A 750 W servo motor needs its rotor shaft, 30,000 a year. Distances run from the mounting face, positive to the rear.

- Output: 19 h6, reaching to -40; key 6 x 6 x 25 centred at -24.5, 3.5 deep; M5 thread in the end.
- Seal lip: 20 diameter, between -2.5 and 2.5.
- Front bearing: bore 20, from 3 to 15, fixed in the flange.
- Rotor core with end plates: bore 22, from 22 to 68, pressed on from the rear.
- Rear bearing: bore 15, from 70 to 79, pushed forward by a 50 N spring.
- Sensor hub: bore 8, glued on from 80, with 6.5 of depth.
- Loads: 392 N across at mid-key, 147 N along either way, 7.16 N m peak, at 3,000 rpm.

Everything behind the front bearing goes on from the rear, so the diameters fall that way: a 25 collar, then 22.06 for the core, 19, 15.01 and a 7.97 stub. The collar, from 15 to 22, stops the front bearing on one side and the core on the other.

Stress is low. At the front bearing's centre 392 N x 33.5 mm = 13.1 N m, which is 17 MPa on 20 mm. At peak torque the key carries 7.16 / 0.0095 = 754 N, or 16 MPa on the 19 x 2.5 mm that stands out of the shaft. Plain C45 is strong enough, and the fits set the diameters. It is too soft under the seal, though: at 3,000 rpm the 20 mm passes the lip at 3.1 m/s, which calls for 45 HRC, and unhardened C45 has only about 200 HB. The lip would wear a groove and leak, so the shaft is induction-hardened from -3 to 3, to at least 45 HRC, before it is ground.

The shaft is turned from bar in two set-ups, the keyway is milled and the journals are ground. They are 0.01 over their bearings' bores, so the inner rings cannot creep. A 60° centre leads into the M5 thread. The stub's end has a 60° centre too, 4 mm wide at the mouth, with a 2 mm pilot hole that clears the point of the machine's centre; without it the two journals could not be ground true to each other between centres. In a plain corner at 15 or 70 the wheel would leave a radius that can hold the bearing's ring off its shoulder, so each journal has a groove there, 2 mm wide and 0.2 mm deep. That leaves 10 mm of seat under the front ring and 7 mm under the rear one.

The part in CadQuery (millimetres):

```python
"""Shaft. C45, induction-hardened from -3 to 3 for the seal's lip, to at least 45 HRC, before it is ground."""

import math
import cadquery as cq

PILOT_H = 3
FRONT_BEARING, FRONT_BEARING_Z = (20, 27, 42, 12, 6.35), 3  # 6004: bore, inner ring, outside, width, ball
REAR_BEARING, REAR_BEARING_Z = (15, 20.4, 32, 9, 4.76), 70  # 6002
SHAFT_D, SHAFT_OUT, SHAFT_TAP, CENTRE_D = 19, 40, 12, 6.4  # 80 frame: 19 h6 x 40, M5 in its end
KEY_W, KEY_L, KEY_DEPTH, KEY_Z = 6, 25, 3.5, -24.5  # DIN 6885 A 6 x 6 x 25
COLLAR_D, CORE_SEAT_D, REAR_COLLAR_D = 25, 22.06, 19
STUB_D, STUB_Z, SHAFT_END = 7.97, 80, 86
JOURNAL_OVER = 0.01  # k5
RELIEF_W, RELIEF_DEPTH = 2, 0.2  # a groove for the grinding wheel at each bearing's shoulder
STUB_CENTRE_D, STUB_PILOT_D, STUB_PILOT_L = 4, 2, 4.5  # the stub's centre hole, and the pilot hole that clears the centre's point
SHEET, SHEETS, STACK_Z = 0.5, 82, 24.5
STACK = SHEET * SHEETS
STACK_END = STACK_Z + STACK
PLATE_T = 2.5


def tan(degrees):
    return math.tan(math.radians(degrees))


def turned(points):
    """A solid of revolution about Z from corners (radius, z)."""
    return cq.Workplane("XZ").polyline(points).close().revolve(360, (0, 0, 0), (0, 1, 0))


def tapped(d, core, thread, depth):
    """A blind tapped hole from z = 0 downward: the thread, the core hole under it and the drill's point."""
    return turned([(0, 0), (d / 2, 0), (d / 2, -thread), (core / 2, -thread), (core / 2, -depth), (0, -depth - core / 2 * tan(20))])


def shaft_steps():
    """From the output end: each diameter, and where it ends."""
    return [(SHAFT_D, -PILOT_H - 1), (FRONT_BEARING[0] + JOURNAL_OVER, FRONT_BEARING_Z + FRONT_BEARING[3]), (COLLAR_D, STACK_Z - PLATE_T), (CORE_SEAT_D, STACK_END + PLATE_T + 0.5),
            (REAR_COLLAR_D, REAR_BEARING_Z), (REAR_BEARING[0] + JOURNAL_OVER, STUB_Z), (STUB_D, SHAFT_END)]


def shaft_profile():
    """The steps with a lead-in on every outside corner."""
    points, start, steps, edge = [], -SHAFT_OUT, shaft_steps(), 0.5
    for k, (d, end) in enumerate(steps):
        rises, falls = k == 0 or d > steps[k - 1][0], k == len(steps) - 1 or d > steps[k + 1][0]
        shoulder = [(d / 2 - edge, start)] if k == 0 or d - steps[k - 1][0] > 3 * edge else []
        points += [*shoulder, (d / 2, start + edge)] if rises else [(d / 2, start)]
        points += [(d / 2, end - edge), (d / 2 - edge, end)] if falls else [(d / 2, end)]
        start = end
    return points


shaft = turned([(0, -SHAFT_OUT), *shaft_profile(), (0, SHAFT_END)])

for d, shoulder, way in ((FRONT_BEARING[0], FRONT_BEARING_Z + FRONT_BEARING[3], -1), (REAR_BEARING[0], REAR_BEARING_Z, 1)):  # the wheel's reliefs
    r = (d + JOURNAL_OVER) / 2
    relief = [(r - RELIEF_DEPTH, shoulder), (r - RELIEF_DEPTH, shoulder + way * (RELIEF_W - RELIEF_DEPTH)), (r + 1, shoulder + way * (RELIEF_W + 1)), (r + 1, shoulder)]
    shaft = shaft.cut(turned(relief))

keyway = cq.Workplane("XZ", origin=(0, -(SHAFT_D / 2 - KEY_DEPTH), KEY_Z)).slot2D(KEY_L, KEY_W, 90).extrude(KEY_W)
shaft = shaft.cut(keyway)

shaft = shaft.cut(tapped(5, 4.2, SHAFT_TAP, SHAFT_TAP + 3).rotate((0, 0, 0), (1, 0, 0), 180).translate((0, 0, -SHAFT_OUT)))
shaft = shaft.cut(turned([(0, -SHAFT_OUT), (CENTRE_D / 2, -SHAFT_OUT), (0, -SHAFT_OUT + CENTRE_D / 2 / tan(30))]))  # centre hole
shaft = shaft.faces(">Z").workplane(origin=(0, 0, SHAFT_END)).cskHole(STUB_PILOT_D, STUB_CENTRE_D, 60, STUB_PILOT_L)  # the stub's centre hole

result = shaft
```
